At each rear corner of a driverless cart, a guide roller keeps the shell off door frames and racks. Design the piece that holds the roller to the deck. Each cart has two, so 40 a year.

Datum is the roller's upright axis at deck level. The deck is flat steel and ends 0.5 mm outboard of the axis. It has two M8 threads, both 50 mm inboard: one 15 mm forward of the axis, the other 9 mm rearward. The roller is 64 mm across and turns on an M10 stud with 11 mm of thread below a shoulder 24 mm across. Its rim runs about 11 mm above that shoulder.

Allow for a sideways push of 750 N, which is all that the cart's drives give at their rating. The air is misted. One shape should serve left and right.

The roller's axis is almost on the deck's edge, so the deck itself can't hold its thread. A flat plate on top can: S235, laser cut, tapped and powder coated.

It is 12 mm thick, so the 11 mm stud finds its whole thread in the plate and stops 1 mm short of the deck. The plate measures 77 by 48 mm and reaches 14 mm outboard of the axis, which puts metal under the whole shoulder.

A sideways push passes between the two 9 mm screw holes, 3 mm from their middle, so the M8 screws share the 750 N and there is little twist. At the stud the push makes 750 × 11 = 8.3 N m, which the shoulder and the thread carry into the plate.

The plate has no bends and no countersinks. Turned over, it fits the other side. Its corners are rounded to 10 mm.

CAD program (build123d, mm):

```python
"""Roller bracket, drawn for the right side in the cart's coordinates: x runs outboard from the cart's centre line, y rearward, and z up from the deck. The roller's axis, the brief's datum, is at x = 402, y = 455."""

from build123d import *

CLEAR = {3: 3.4, 4: 4.5, 5: 5.5, 6: 6.6, 8: 9, 10: 11, 12: 13.5, 14: 15.5}  # clearance holes, ISO 273
SIDE_ROLLER_X = 402
SIDE_ROLLER_Y = (-40, 455)
ROLLER_BOLTS = ((352, 440), (352, 464))
FOOT_T = 12


def patch(u0, u1, v0, v1, r=0, mode=Mode.ADD):
    with Locations(((u0 + u1) / 2, (v0 + v1) / 2)):
        if r:
            RectangleRounded(abs(u1 - u0), abs(v1 - v0), r, mode=mode)
        else:
            Rectangle(abs(u1 - u0), abs(v1 - v0), mode=mode)


def holes(d, spots):
    with Locations(*spots):
        Circle(d / 2, mode=Mode.SUBTRACT)


with BuildPart() as p:
    with BuildSketch():
        patch(ROLLER_BOLTS[0][0] - 13, SIDE_ROLLER_X + 14, ROLLER_BOLTS[0][1] - 12, ROLLER_BOLTS[1][1] + 12, 10)
        holes(CLEAR[8], ROLLER_BOLTS)
        holes(10, [(SIDE_ROLLER_X, SIDE_ROLLER_Y[1])])
    extrude(amount=FOOT_T)

result = p.part
```
